This part hangs one corner of a drone's tank and battery on a landing leg. The datum is the tank's M5 screw on the upper face of the battery tray; y points outward.
- The leg is a 20 mm tube. Its axis crosses the datum plane at y 33.5 mm and leans 13 degrees, inward going up.
- The screw is M5 x 16. It passes the 3 mm tray and needs about 8 mm of thread in the tank.
- The battery's side is at y -12 mm and slides past along x.
- Load: 125 N downward at the screw in a hard landing.
- The leg is pushed through from below after the tank is up, and then gripped. It must not be drilled.
- Wet with spray and rinsed daily.
- 800 a year.

Screw and leg are 33.5 mm apart, so I make a short milled arm in 6061-T6 with a clamp at its outer end.

Over the screw the arm is a tab 5 mm thick, which leaves 8 mm of the M5 x 16 in the tank. Its rounded end stops at y -9 mm, 3 mm short of the battery. Where the tab meets the taller part, at y 16 mm, the load makes 2 N m on a 27 x 5 mm section, or 18 MPa.

The clamp is 16 mm high. Its 20.15 mm bore follows the leg's 13 degrees, with a lead-in below where the leg enters. A 1.5 mm slit runs from the bore to the outer end, and one M3 screw across it closes the grip. The end narrows to 14 mm.

The part in CadQuery (millimetres):

```python
"""Tank bracket. Clamps a leg and reaches over the tank's top. The origin lies at the tank screw, y points outward."""

import math
import cadquery as cq

ARM_Z = 460  # height of the rotor arms' tube axes above the ground
LEG_TUBE = 20
SOCKET_PLAY = 0.15
LEAD_IN = 0.5
SLIT = 1.5
RIB_HALF = 6
CLEARANCE = {3: 3.4, 4: 4.5, 5: 5.5}
HEAD_SEAT = {3: 6.5, 4: 8}
DECK_GAP, DECK_PLATE = 40, 2
LEG_TOP_Y = 114
LEG_LEAN = 13
TANK_TOP = 320
HANGER_Y = 107
TRAY = 3
BRACKET_HIGH, BRACKET_TAB, BRACKET_HALF, BRACKET_STEP, BRACKET_PINCH, BRACKET_END = 16, 5, 13.5, 16, 48, 54
DECK_LOW = ARM_Z - DECK_GAP / 2
UNDER_DECK = DECK_LOW - DECK_PLATE


def sin(degrees):
    return math.sin(math.radians(degrees))


def cos(degrees):
    return math.cos(math.radians(degrees))


def tan(degrees):
    return math.tan(math.radians(degrees))


BRACKET_Z = TANK_TOP + TRAY
BRACKET_REACH = LEG_TOP_Y + (UNDER_DECK - BRACKET_Z) * tan(LEG_LEAN) - HANGER_Y  # tank screw to leg axis


def block(x, y, z):
    size = (x[1] - x[0], y[1] - y[0], z[1] - z[0])
    return cq.Workplane("XY", origin=(x[0], y[0], z[0])).box(*size, centered=False)


def bracket_mouth():
    """The leg's slanted seat where it meets the bracket's underside."""
    r = (LEG_TUBE + SOCKET_PLAY) / 2
    return (
        cq.Workplane("XY", origin=(0, BRACKET_REACH, 0))
        .ellipse(r + LEAD_IN, r / cos(LEG_LEAN) + LEAD_IN)
        .workplane(offset=LEAD_IN + 1)
        .ellipse(r - 1, r / cos(LEG_LEAN) - 1)
        .loft()
    )


shape = [(BRACKET_HALF, -9), (BRACKET_HALF, BRACKET_PINCH - 6), (RIB_HALF + 1, BRACKET_END)]
body = (
    cq.Workplane("XY")
    .polyline(shape + [(-x, y) for x, y in reversed(shape)])
    .close()
    .extrude(BRACKET_HIGH)
)
body = body.edges("|Z").edges(">>Y[-2]").fillet(10)
body = body.edges("|Z").edges("<Y").fillet(9)
body = body.edges("|Z").edges(">Y").fillet(3)
body = body.cut(block((-BRACKET_END, BRACKET_END), (-BRACKET_END, BRACKET_STEP), (BRACKET_TAB, BRACKET_HIGH)))

lean = cq.Vector(0, -sin(LEG_LEAN), cos(LEG_LEAN))
leg = (
    cq.Workplane(cq.Plane(origin=cq.Vector(0, BRACKET_REACH, 0) - lean * 5, xDir=(1, 0, 0), normal=lean))
    .circle((LEG_TUBE + SOCKET_PLAY) / 2)
    .extrude(2 * BRACKET_HIGH)
)
tank_screw = cq.Workplane("XY").circle(CLEARANCE[5] / 2).extrude(BRACKET_TAB)
body = body.cut(leg).cut(bracket_mouth()).cut(tank_screw)
body = body.cut(block((-SLIT / 2, SLIT / 2), (BRACKET_REACH, BRACKET_END), (0, BRACKET_HIGH)))

pinch = cq.Workplane("YZ", origin=(0, BRACKET_PINCH, BRACKET_HIGH / 2))
clearance = pinch.circle(CLEARANCE[3] / 2).extrude(BRACKET_HALF)
head = (
    cq.Workplane("YZ", origin=(RIB_HALF - 0.5, BRACKET_PINCH, BRACKET_HIGH / 2))
    .circle(HEAD_SEAT[3] / 2)
    .extrude(BRACKET_HALF)
)
thread = (
    cq.Workplane("YZ", origin=(-BRACKET_HALF, BRACKET_PINCH, BRACKET_HIGH / 2))
    .circle(3 / 2)
    .extrude(BRACKET_HALF)
)

result = body.cut(clearance).cut(head).cut(thread)
```
